This is the fixed half of a small outrunner motor that lifts a drone, 8,000 a year. With z = 0 on the 3 mm thick mounting pad, four M3 × 6 screws come up from below, two 19 mm apart on one diagonal and two 16 mm apart on the other. A wound stator with a 10 mm bore, 12 mm high, has coils that overhang it by 1.5 mm at each end. Two bearings, 3.175 × 8 × 4 mm, guide the shaft. A 28 mm rotor ring turns above z = 4.6. Three 2.2 mm leads leave side by side along the pad. Besides an 8 mm hole on the axis, the pad has two 4.4 mm air holes, one on either side, 8.2 mm from the axis and square to the leads' way out. The rotor pulls up with 21 N, spring included, and reacts 0.135 N m; the windings need cooling air.

Bearing seats and stator must share one axis, so the base is turned from 6061-T6, then milled and tapped. A 4 mm flange, 28 mm across, gives the screws 3 mm of thread and stays 0.6 mm below the rotor ring.

The stator is glued on a 9.96 mm tube. A collar holds it at z = 6, so its coils clear the flange by 0.5 mm. The glue carries 0.135 / 0.005 = 27 N over 375 mm², under 0.1 MPa. Each end of the tube has a 7.99 mm seat, a light press for the 8 mm bearing. Between them the bore narrows to 6.8 mm, and the lower bearing pushes up against that shoulder: 21 N on 13.8 mm² is 1.5 MPa. About 1 mm of wall remains round the upper bearing.

Four curved vents lie between the screws. Only the two over the pad's air holes let air up to the coils, through about 11 mm² each: the leads come up through the third, and the pad closes the fourth. A slot 7.3 mm wide and 2.8 mm high under the flange passes the three leads.

The model, in build123d:

```python
"""Motor base."""

import math
from build123d import *

MOTOR_SCREWS = [(9.5, 45), (8, 135), (9.5, 225), (8, 315)]  # radius and angle: the 16 x 19 mm M3 cross of 22xx motors
MOTOR_D, BASE_T, BASE_FOOT_D = 28, 4, 24.5
SEAT_D, TUBE_D, TUBE_TOP, TUBE_BORE = 11.6, 9.96, 18.7, 6.8
BASE_VENT = (7.4, 11.2, 20)  # inner and outer radius, half angle
LEAD_SLOT = (7.3, 2.8)
BEARING_W = 4
BEARING_SEAT = 7.99
STATOR_Z = 6


def polar(radius, angle):
    return radius * math.cos(math.radians(angle)), radius * math.sin(math.radians(angle))


def rounded(points, radius):
    with BuildSketch() as outline:
        with BuildLine():
            Polyline(*points, close=True)
        make_face()
        if radius:
            fillet(outline.vertices(), radius)
    face = outline.sketch.face()
    return face if face.normal_at().Z > 0 else -face


def turned(profile, mode=Mode.ADD):
    """Revolves a half section, given as radius and height, into the part being built."""
    return revolve(Plane.XZ * rounded(profile, 0), Axis.Z, mode=mode)


def sector(inner, outer, half_angle, corner=0.0):
    """A piece of a ring, about +x."""
    with BuildSketch() as piece:
        with BuildLine():
            arcs = [CenterArc((0, 0), r, -half_angle, 2 * half_angle) for r in (inner, outer)]
            for end in (0, 1):
                Line(arcs[0] @ end, arcs[1] @ end)
        make_face()
        if corner:
            fillet(piece.vertices(), corner)
    return piece.sketch


seat, bore, tube = BEARING_SEAT / 2, TUBE_BORE / 2, TUBE_D / 2
with BuildPart() as base:
    turned([(seat + 0.3, 0), (BASE_FOOT_D / 2, 0), (MOTOR_D / 2, BASE_T - 1.6), (MOTOR_D / 2, BASE_T), (SEAT_D / 2, BASE_T), (SEAT_D / 2, STATOR_Z), (tube, STATOR_Z),
            (tube, TUBE_TOP - 0.3), (tube - 0.3, TUBE_TOP), (seat + 0.3, TUBE_TOP), (seat, TUBE_TOP - 0.3), (seat, TUBE_TOP - BEARING_W), (bore, TUBE_TOP - BEARING_W), (bore, BEARING_W), (seat, BEARING_W), (seat, 0.3)])
    with BuildSketch():
        with PolarLocations(0, 4):
            add(sector(*BASE_VENT, 1.3))
        with Locations(*[polar(*spot) for spot in MOTOR_SCREWS]):
            Circle(1.5)
    extrude(amount=BASE_T, mode=Mode.SUBTRACT)
    with BuildSketch():
        with Locations((-MOTOR_D / 2, 0)):
            RectangleRounded(10, LEAD_SLOT[0], 1.3)
    extrude(amount=LEAD_SLOT[1], mode=Mode.SUBTRACT)

result = base.part
```
